This panel is the left outer wall of a flat-pack wardrobe, and 10,000 are needed a year. Measured from the foot of its front edge, it meets a bottom, a hat shelf and a top centred 77.5, 1,707.5 and 1,964.5 mm up; each has bolts 69 and 453 mm back and 8 mm dowels 101 and 421 mm back. The top's upper face is at 1,972 mm and the back sheet lies 547 mm back. Two plinths meet it 9.5 and 512.5 mm back, with dowels 19 and 51 mm up. Four hinge plates sit 37 mm back, centred 186, 730, 1,306 and 1,850 mm up, with screws 32 mm apart; a rail support has screws 270 mm back, 1,604 and 1,636 mm up. It carries about 450 N down to a floor that gets mopped, and its outer face is on show.

The load is small for a panel this deep, so the choice turns on weight, looks and drilling. I use 15 mm MDF, bought with oak foil on both faces, so it needs no painting.

It is sawn 1 mm short at the front and at the foot. Edge band makes up the size there, covering the edge that shows and the one that meets a wet floor.

Every hole is bored from the inner face in one set-up, and the outer face stays unbroken. Bolts, hinge plates and the rail support take 5 mm holes, dowels 8 mm. All are 12 mm deep, which leaves 3 mm of board under them.

The model, in FreeCAD:

```python
"""Left side. Origin: middle of the front edge's foot."""

import FreeCAD as App
import Part
from FreeCAD import Vector

DEPTH = 547
HEIGHT = 1972
BOARD = 15
BAND = 1
PLINTH_H, PLINTH_Y = 70, 2
REAR_PLINTH_Y = 505
CEILING_Z = HEIGHT - BOARD
HAT_Z = 1700
GRID, SET_BACK, SYSTEM_D, BLIND = 32, 37, 5, 12
ROW_Y = (SET_BACK, SET_BACK + 14 * GRID)
DOWEL_D = 8
CAM_Y = (ROW_Y[0] + GRID, ROW_Y[1] - GRID)
DOWEL_Y = (CAM_Y[0] + GRID, CAM_Y[1] - GRID)
PLINTH_END_Z = (PLINTH_H / 2 - GRID / 2, PLINTH_H / 2 + GRID / 2)
PLINTH_MID_Y = (PLINTH_Y + BOARD / 2, REAR_PLINTH_Y + BOARD / 2)
FRONT_Z = 68
DOOR_H = 1900
HANDLE_Z = FRONT_Z + DOOR_H / 2
TALL_HINGE_Z = [HANDLE_Z + i * GRID for i in (-26, -9, 9, 26)]
RAIL_Y, RAIL_Z = 270, 1600
SUPPORT_FIX_Y = (4, 4 + GRID)
BOTH = (-1, 1)

face = BOARD / 2
joint_z = [z + BOARD / 2 for z in (PLINTH_H, CEILING_Z, HAT_Z)]


def holes(points, diameter):
    return [
        Part.makeCylinder(diameter / 2, BLIND, Vector(face, y, z), Vector(-1, 0, 0))
        for y, z in points
    ]


board = Part.makeBox(BOARD, DEPTH - BAND, HEIGHT - BAND, Vector(-BOARD / 2, BAND, BAND))

# Holes for two bolts and two dowels at each joint
drilled = holes([(y, z) for z in joint_z for y in CAM_Y], SYSTEM_D)
drilled += holes([(y, z) for z in joint_z for y in DOWEL_Y], DOWEL_D)
# Plinth dowels
drilled += holes([(y, z) for y in PLINTH_MID_Y for z in PLINTH_END_Z], DOWEL_D)
# Hinge plates
drilled += holes([(SET_BACK, z + s * GRID / 2) for z in TALL_HINGE_Z for s in BOTH], SYSTEM_D)
# Rail support
drilled += holes([(RAIL_Y, RAIL_Z + up) for up in SUPPORT_FIX_Y], SYSTEM_D)

result = board.cut(drilled)
Part.show(result)
```
